- Fixed foot of a six-axis arm, round its upright axis J1; 20 a year.
- Datum: J1 in the mounting face, rear toward +y.
- Below: M12 threads at (±80, ±80), 8 mm dowels at (±90, −45).
- Reducer: 175 mm flange at z 224, body 140, twelve M6 on 158; its pulley hangs to z 158. A turret turns above z 252.
- Motor: 80 square, 124 long, hanging from z 144 at y 149.5, on a 128 × 84 plate with M6 at ±53, ±26. It must lift out upward.
- Lid at z 235: M4 at x ±77, y 115 and 199.
- Connector plate at y 222: M4 at x ±75, z 24, 122, 220.
- Optional stop: M12 at x 94, y ±42, z 158.
- Inside: a coiled harness, its tie mount on the box's floor with an M3 screw at (48, 108), and an M4 earth screw.
- Loads: 800 N m about J1, 1,200 N m tilting at the foot.

This is a closed housing round a motor, a belt and a cable coil. Twenty a year do not pay for a metal mould, and a cutter could not reach the inside of a solid block. I sand-cast it in A356 with walls of about 7 mm, then machine the seats and faces.

A round column, 184 mm across at the top, carries the reducer on a ledge 20 mm thick. Behind it a box 168 mm wide holds the motor. The motor's end hangs to z = 20, 3 mm above the box's floor. Low down the box narrows to 132 mm, which leaves the rear foot bolts free.

The foot is 20 mm thick. With the arm square to the foot, the tilting load puts 1,200 / 0.16 / 2 = 3.75 kN on each of two M12 bolts. Over a corner it is worse: one bolt takes 1,200 / 0.226 = 5.3 kN.

Openings at the rear and in the roof give access to connectors and motor, and windows in the floor support the core. The lid's face and the motor's ledges stand 2 mm proud, so the cutter stays off the cast skin. A thick pad on the side takes the optional stop.

The model, in build123d:

```python
"""Base."""

import math
from collections import namedtuple
from build123d import *

PITCH = {2.5: 0.45, 3: 0.5, 4: 0.7, 5: 0.8, 6: 1, 8: 1.25, 10: 1.5, 12: 1.75}
TAP_DRILL = {2.5: 2.05, 3: 2.5, 4: 3.3, 5: 4.2, 6: 5, 8: 6.8, 10: 8.5, 12: 10.2}
CLEAR = {2.5: 2.9, 3: 3.4, 4: 4.5, 5: 5.5, 6: 6.6, 8: 9, 10: 11, 12: 13.5}
LEAD_IN, FLARE = 0.5, 30  # the chamfer of a seat; the slope of a flared pocket, in degrees
DOWEL_PLAY = 0.02  # a dowel slides into a hole that is reamed so much over its size; the foot's holes get twice that
Gear = namedtuple("Gear", "od flange pcd m body depth out_z out_d out_pcd out_n out_m bore shaft in_d in_pcd in_m tail")
GEAR_40 = Gear(175, 14, 158, 6, 140, 40, 30, 118, 88, 12, 6, 46, 55, 64, 55, 4, 7)
Belt = namedtuple("Belt", "pitch width back land tooth groove flank tip")  # groove: across its round bottom; flank: in degrees; tip: radius
HTD5 = Belt(5, 15, 1.1, 0.57, 2.06, 3.2, 8, 0.45)
Stage = namedtuple("Stage", "belt driven driver teeth centres")
STAGE_1 = Stage(HTD5, 48, 32, 100, 149.46)
ADD = Mode.ADD
CUT = Mode.SUBTRACT
PLAN, SIDE, FRONT = Plane.XY, Plane.YZ, Plane.XZ
MIDDLE = [(0, 0)]
VIEWS = {"+X": ((0, 1, 0), (1, 0, 0)), "-X": ((0, -1, 0), (-1, 0, 0)), "+Y": ((-1, 0, 0), (0, 1, 0)),
         "-Y": ((1, 0, 0), (0, -1, 0)), "+Z": ((1, 0, 0), (0, 0, 1)), "-Z": ((-1, 0, 0), (0, 0, -1))}


def face(way, x=0, y=0, z=0):
    """The plane through a point that looks that way; its first axis runs to the right as seen from outside."""
    return Plane((x, y, z), *VIEWS[way])


def moved(plane, u=0, v=0, w=0, turn=0):
    """A plane shifted along its own axes, and turned about its normal."""
    return Plane(plane.location * Location((u, v, w), (0, 0, turn)))


def back(plane, w=0):
    """A plane shifted along its normal and turned over."""
    return Plane(plane.origin + plane.z_dir * w, plane.x_dir, -plane.z_dir)


def polar(r, angle):
    return r * math.cos(math.radians(angle)), r * math.sin(math.radians(angle))


def within(outer, inner):
    return Plane(outer.location * inner.location)


def on_rim(on, r, angle, w):
    """The plane that touches a cylinder about a plane's normal, at that angle and height."""
    return within(on, Plane((*polar(r, angle), w), z_dir=(*polar(1, angle), 0)))


def circle_of(pcd, count, start=None):
    start = 180 / count if start is None else start
    return [polar(pcd / 2, start + 360 * k / count) for k in range(count)]


def grid(us, vs):
    return [(u, v) for u in us for v in vs]


def corners(u, v):
    return grid((-u, u), (-v, v))


def outline(*points):
    """A polygon; a third number at a corner rounds it."""
    if sum(a[0] * b[1] - a[1] * b[0] for a, b in zip(points, points[1:] + points[:1])) < 0:
        points = points[::-1]
    with BuildSketch() as shape:
        Polygon(*[p[:2] for p in points], align=None)
        for p in points:
            if len(p) > 2:
                fillet(shape.vertices().sort_by_distance((p[0], p[1], 0))[0], p[2])
    return shape.sketch


def oblong(u0, u1, v0, v1, r=0):
    w, h = abs(u1 - u0), abs(v1 - v0)
    with BuildSketch() as shape:
        with Locations(((u0 + u1) / 2, (v0 + v1) / 2)):
            if r > min(w, h) / 2 - 1e-6:
                SlotOverall(max(w, h), min(w, h), rotation=90 * (h > w))
            elif r:
                RectangleRounded(w, h, r)
            else:
                Rectangle(w, h)
    return shape.sketch


def discs(d, points=MIDDLE):
    with BuildSketch() as shape:
        with Locations(*points):
            Circle(d / 2)
    return shape.sketch


def pad(plane, sketch, start, end, mode=ADD):
    """Extrudes a sketch on a plane, from one height to another."""
    return extrude(plane.offset(min(start, end)) * sketch, amount=abs(end - start), dir=plane.z_dir, mode=mode)


def turned(*profile, on=PLAN, mode=ADD):
    """Revolves a profile of (radius, height) about the plane's normal."""
    upright = Plane(on.origin, on.x_dir, -on.y_dir)
    return revolve(upright * outline(*profile), Axis(on.origin, on.z_dir), mode=mode)


Cut = namedtuple("Cut", "kind on points d depth extra", defaults=(MIDDLE, 0, 0, None))


def faced(on, within=None):
    return Cut("face", on, extra=within)


def bored(on, d, depth, points=MIDDLE, lead=0):
    return Cut("bore", on, points, d, depth, lead)


def seat(on, d, depth, points=MIDDLE):
    return bored(on, d, depth, points, LEAD_IN)


def drilled(on, points, d, depth, countersink=0):
    return Cut("drill", on, points, d, depth, countersink)


def reamed(on, points, d, depth, through=False):
    return Cut("ream", on, points, d, depth, through)


def tapped(on, points, m, depth, through=False):
    return Cut("tap", on, points, m, depth, through)


def zero_hole(on, r, angle, w):
    """A small hole in a joint's rim, as a mark; the zero of J1 itself is read at the lug in front."""
    return drilled(on_rim(on, r, angle, w), MIDDLE, 3, 2)


def earth_tap(on):
    return tapped(on, MIDDLE, 4, 9.5)


def earth_seat(on):
    """The top of a cast boss is faced for an earth lug, and masked for painting."""
    return [bored(on.offset(LAND), EARTH_BOSS + 2, LAND), earth_tap(on)]


def machine(cuts):
    """Takes machined features out of the part that is being built."""
    voids = []
    for kind, on, points, d, depth, extra in (cut for cut in cuts if cut.kind != "face"):
        r = d / 2
        if kind == "pocket":
            void = pad(PLAN, oblong(-extra[0] / 2, extra[0] / 2, -extra[1] / 2, extra[1] / 2, r), -depth, 0, Mode.PRIVATE)
        elif kind == "flare":
            void = extrude(PLAN.offset(-depth) * oblong(-extra[0] / 2, extra[0] / 2, -extra[1] / 2, extra[1] / 2, r), depth, taper=-FLARE, mode=Mode.PRIVATE)
        elif kind == "groove":
            void = turned((r - extra / 2, 0), (r + extra / 2, 0), (r + extra / 2, -depth), (r - extra / 2, -depth), mode=Mode.PRIVATE)
        else:
            mouth, floor = [(r + extra, 0), (r, -extra)] if kind in ("bore", "drill") and extra else [(r, 0)], [(0, -depth)]
            if kind in ("tap", "ream") and not extra:
                core, more = (TAP_DRILL[d] / 2, 3 * PITCH[d]) if kind == "tap" else (r - 0.1, 1)
                floor = [(core, -depth), (core, -depth - more), (0, -depth - more)]
            void = turned((0, 0), *mouth, (r, -depth), *floor, mode=Mode.PRIVATE)
        voids += [moved(on, *p).location * void for p in points]
    if voids:
        add(voids, mode=CUT)


EARTH_BOSS = 12
FOOT, FOOT_THICK, FOOT_BOLTS = 100, 20, corners(80, 80)
FOOT_DOWELS = [(-90, -45), (90, -45)]
BASE_R, BASE_HIGH, J1_SEAT = 92, 250, 224
BOX_HALF, BOX_BACK, BOX_TOP, BOX_WAIST, BOX_STEP, WALL = 84, 222, 235, 66, 135, 7
LAND, LID_OUTLINE = 2, oblong(-83, 83, -59, 63, 5)  # machined faces stand proud of the cast skin
LEDGE = 144  # the J1 motor plate lies here
J1_FACE, BASE_REAR, BASE_LID = face("+Z", z=J1_SEAT), face("+Y", y=BOX_BACK), face("+Z", 0, 157, BOX_TOP)
J1_MOTOR_FACE = face("+Z", 0, STAGE_1.centres, LEDGE)
J1_TAPS = tapped(J1_FACE, circle_of(GEAR_40.pcd, 12), 6, 13)
LEDGE_TAPS = tapped(J1_MOTOR_FACE, corners(53, 26), 6, 12, True)
REAR_TAPS = tapped(BASE_REAR, grid((-75, 75), (24, 122, 220)), 4, 9)
LID_TAPS = tapped(BASE_LID, corners(77, 42), 4, 9)
BOX_LOW = 10
BASE_EARTH, BASE_TIE = moved(PLAN, -55, 198.5, LEDGE), moved(PLAN, 48, 108, BOX_LOW + WALL, -90)
J1_STOP_TAPS = tapped(face("+X", 94, 0, 158), [(-42, 0), (42, 0)], 12, 25, True)
BASE_CUTS = [
    faced(face("-Z")), drilled(face("-Z"), FOOT_BOLTS, CLEAR[12], FOOT_THICK), reamed(face("-Z"), FOOT_DOWELS, 8 + 2 * DOWEL_PLAY, 10.5),
    tapped(back(BASE_TIE, -WALL), MIDDLE, 3, WALL, True),
    faced(face("+Z", z=BASE_HIGH)), seat(face("+Z", z=BASE_HIGH), GEAR_40.od + 1, BASE_HIGH - J1_SEAT), seat(J1_FACE, GEAR_40.body, 20), J1_TAPS,
    faced(BASE_LID, (-100, 100, -61, 80)), LID_TAPS, faced(J1_MOTOR_FACE, (-67, 67, -45, 48)), LEDGE_TAPS, *earth_seat(BASE_EARTH),
    faced(face("-Y", y=-FOOT - 3)), REAR_TAPS, J1_STOP_TAPS, zero_hole(PLAN, BASE_R, -66, BASE_HIGH - 14)]


def rear_box(inset, mode):
    """The box behind the column, drawn in low down to clear the rear bolts."""
    half, end = BOX_HALF - inset, BOX_BACK - 2 * inset
    pad(PLAN, oblong(-half, half, 22 + inset, end), BOX_STEP + inset, BOX_TOP - max(LAND, 2 * inset), mode)
    right = [(BOX_WAIST - inset, 0), (BOX_WAIST - inset, 98 + inset / 2, 10), (half, 122 + inset / 2, 10), (half, end)]
    pad(PLAN, outline(*right, *[(-p[0], *p[1:]) for p in right[::-1]]), BOX_LOW + inset, BOX_STEP + inset, mode)


def base_body():
    with BuildPart() as base:
        pad(PLAN, oblong(-FOOT, FOOT, -FOOT, FOOT, 20), 0, FOOT_THICK)
        fillet(base.faces().sort_by(Axis.Z)[-1].edges(), 3)
        pad(FRONT, oblong(-45, 45, 0, FOOT_THICK), FOOT - 4, FOOT + 3)  # datum pad
        turned((0, 10), (BASE_R + 3, 10), (BASE_R + 3, FOOT_THICK), (BASE_R - 4, FOOT_THICK, 5), (BASE_R, 175), (BASE_R, BASE_HIGH), (0, BASE_HIGH))
        rear_box(0, ADD)
        pad(BASE_LID, LID_OUTLINE, -LAND, 0)
        pad(SIDE, oblong(-55, 55, 145, 171, 13), 0, 94)  # pad for the optional stop
        pad(SIDE, outline((-BASE_R - 4, BASE_HIGH), (-85, BASE_HIGH), (-85, BASE_HIGH - 22), (-BASE_R - 4, BASE_HIGH - 11, 3)), -6, 6)  # zero-mark lug
        turned((0, 8), (BASE_R - 4 - WALL, 8, 5), (BASE_R - WALL, 175), (BASE_R - WALL, J1_SEAT - 20, 5), (0, J1_SEAT - 20), mode=CUT)
        rear_box(WALL, CUT)
        pad(PLAN, discs(2 * BASE_R - 2), J1_SEAT - 20, J1_SEAT)
        pad(BASE_REAR, oblong(-66, 66, 30, 214, 10), -20, 0, CUT)
        pad(BASE_LID, oblong(-70, 70, -54, 50, 10), -20, 0, CUT)
        for side in (1, -1):
            pad(J1_MOTOR_FACE, oblong(side * 44, side * 80, -36, 36, 4), -12, -LAND)
            pad(J1_MOTOR_FACE, oblong(side * 44, side * 66, -36, 36, 4), -LAND, 0)
        pad(BASE_EARTH, oblong(-5, 5, -18, 0), -12, -LAND)
        pad(BASE_EARTH, discs(EARTH_BOSS), -14, LAND)
        pad(J1_MOTOR_FACE, oblong(30, 70, -13, 13, 5), -12, 0, CUT)  # way of the motor's plugs
        pad(PLAN, oblong(-45, 45, 5, 55, 15), 0, 8, CUT)  # core windows in the floor
        pad(PLAN, oblong(-35, 35, -66, -38, 12), 0, 8, CUT)
    return base.part


body = base_body()
cuts = BASE_CUTS

with BuildPart() as piece:
    add(body)
    machine(cuts)

result = piece.part
```
